A wheelchair's front wheel must roll forward and also slide sideways, so its rim consists of free rollers. Design the hub that holds them. Datum: the wheel's middle, on its axis.

- Rollers: 24, barrel-shaped, 18 across, on bushes 21.6 long, turning on hardened pins 4 x 28. The pins lie tangentially at radius 66, twelve in each of two planes 9 either side of the middle. The rows are half a pitch apart.
- A 4 mm plate closes each side, 11 from the middle. It has a bore of 38.06, traps that row's pins, must run true, and is held by four M4 screws evenly spaced at radius 50, each midway between two of that row's rollers.
- Bearings: two 6001 (28 x 8), their inner faces 7 apart.
- The fender leaves radius 77.5 and a width of 40.

One roller may carry 700 N. Floors are mopped. Yearly need: 40.

Twenty-four pockets at exact angles, at 40 hubs a year, is milling work. I use 6061-T6, anodised against wet floors.

The disc is 142 across and 22 thick, so the rollers, which reach 150, stand 4 proud. Each row has twelve bays, 22 wide and 12 deep. That puts a bay's floor 1 beyond the middle, just clear of a roller that reaches the middle. The spokes between bays are almost 9 wide at their narrowest.

Each pin drops into an open slot, 4.1 wide and 4 deep, so it ends flush with the face and the side plate holds it in. It rests on 3 mm at each end. The slot's side is flat, so the pin touches it along a line, and 350 N / 3 mm = 117 N/mm presses it in until the aluminium bears it, at about three times its yield strength: 3 x 276 = 830 MPa. That leaves a dent 0.14 wide and 0.001 deep, which is nothing beside the slot's 0.1 of play.

A barrel of 38 stands 4 out on each side and centres the plates, so the screws needn't. One bore runs through for both bearings, with two circlip grooves that set them 7 apart. K7 could leave a bearing up to 0.015 loose, and here the outer rings turn with the wheel, so they could creep and wear the aluminium. So the bore is N7 after anodising, 27.972 to 27.993, and drawn at 27.98. The smallest bearing in the widest bore is then 0.002 loose, and nearly all are tight.

The part in FreeCAD (millimetres):

```python
"""Front hub."""

from math import cos, radians, sin
import FreeCAD as App
import Part
from FreeCAD import Vector

PITCH = {3: 0.5, 4: 0.7, 5: 0.8, 6: 1, 8: 1.25, 10: 1.5, 12: 1.75}
LEAD = 0.5  # lead-in chamfer
PRESS = 0.02
FRONT_D = 150
B6001 = (12, 28, 8)
SEAT_6001 = B6001[1] - PRESS  # N7 after anodising, as the outer rings turn with the wheel
ROLLERS = 12
ROW_AT = 9
ROLLER_D = 18
PIN_D = 4
ROLLER_R, STAGGER = (FRONT_D - ROLLER_D) / 2, 180 / ROLLERS
FRONT_HUB_D = 142
BARREL_D = 38
BAY_FLOOR = 55
BAY_W = 22
BAY_DEEP = 12
BAY_R = 3.2
PIN_SLOT = (31, 4.1)
WHEEL_PLATE_T, WHEEL_SCREW_R, WHEEL_SCREWS, WHEEL_THREAD = 4, 50, 4, 9
STAR_T = 2 * ROW_AT + PIN_D
FRONT_HUB_T, BEARING_SPAN = STAR_T + 2 * WHEEL_PLATE_T, 23
SPACER_L, HUB_GROOVE = BEARING_SPAN - 2 * B6001[2], (29.4, 1.3)  # grooves to DIN 472

Z = Vector(0, 0, 1)


def polar(radius, angle):
    return radius * cos(radians(angle)), radius * sin(radians(angle))


def tapped(size, depth, x, y, z):
    """A blind tapped hole that goes down from a point."""
    tip = 2 * PITCH[size]
    thread = Part.makeCylinder(size / 2, depth, Vector(x, y, z - depth))
    drill = Part.makeCylinder((size - PITCH[size]) / 2, tip, Vector(x, y, z - depth - tip))
    return thread.fuse(drill)


def around(shape):
    """A copy of the shape for each roller."""
    return [shape.rotated(Vector(), Z, k * 360 / ROLLERS) for k in range(ROLLERS)]


WHEEL_HOLES = [polar(WHEEL_SCREW_R, (k / WHEEL_SCREWS + 0.5 / ROLLERS) * 360) for k in range(WHEEL_SCREWS)]
ROWS = (
    App.Placement(Vector(), App.Rotation(Vector(1, 0, 0), 180) * App.Rotation(Z, STAGGER)),
    App.Placement(),
)  # the inner and the outer row, each with its Z away from the wheel's middle


def roller_bay():
    bay = Part.makeBox(30, BAY_W, BAY_DEEP, Vector(BAY_FLOOR, -BAY_W / 2, STAR_T / 2 - BAY_DEEP))
    corners = [e for e in bay.Edges if e.BoundBox.ZLength > 1 and e.CenterOfMass.x < BAY_FLOOR + 1]
    return bay.makeFillet(BAY_R, corners)


def pin_slot():
    length, width = PIN_SLOT
    r, y, z = width / 2, (length - width) / 2, STAR_T / 2 - PIN_D
    a, b = Vector(ROLLER_R + r, -y, z), Vector(ROLLER_R + r, y, z)
    c, d = Vector(ROLLER_R - r, y, z), Vector(ROLLER_R - r, -y, z)
    slot = Part.Wire([
        Part.LineSegment(a, b).toShape(),
        Part.Arc(b, Vector(ROLLER_R, y + r, z), c).toShape(),
        Part.LineSegment(c, d).toShape(),
        Part.Arc(d, Vector(ROLLER_R, -y - r, z), a).toShape(),
    ])
    return Part.Face(slot).extrude(Vector(0, 0, PIN_D))


# Barrel, star disc, bearing seats and grooves as one turned profile
seat_r, groove_r, barrel_r = SEAT_6001 / 2, HUB_GROOVE[0] / 2, BARREL_D / 2
top = FRONT_HUB_T / 2
upper = [
    (seat_r, SPACER_L / 2 - HUB_GROOVE[1]),
    (groove_r, SPACER_L / 2 - HUB_GROOVE[1]),
    (groove_r, SPACER_L / 2),
    (seat_r, SPACER_L / 2),
    (seat_r, top - LEAD),
    (seat_r + LEAD, top),
    (barrel_r - LEAD, top),
    (barrel_r, top - LEAD),
    (barrel_r, STAR_T / 2),
    (FRONT_HUB_D / 2, STAR_T / 2),
]
outline = upper + [(r, -z) for r, z in reversed(upper)]
points = [Vector(r, 0, z) for r, z in outline]
profile = Part.Face(Part.makePolygon(points + points[:1]))
profile.rotate(Vector(), Z, STAGGER / 2)  # puts the seam of the rim in the bays
hub = profile.revolve(Vector(), Z, 360)

for row in ROWS:
    matrix = row.toMatrix()
    hub = hub.cut([bay.transformed(matrix) for bay in around(roller_bay())])
    hub = hub.cut([slot.transformed(matrix) for slot in around(pin_slot())])
    holes = [tapped(4, WHEEL_THREAD, x, y, STAR_T / 2) for x, y in WHEEL_HOLES]
    hub = hub.cut([hole.transformed(matrix) for hole in holes])

result = hub
Part.show(result)
```
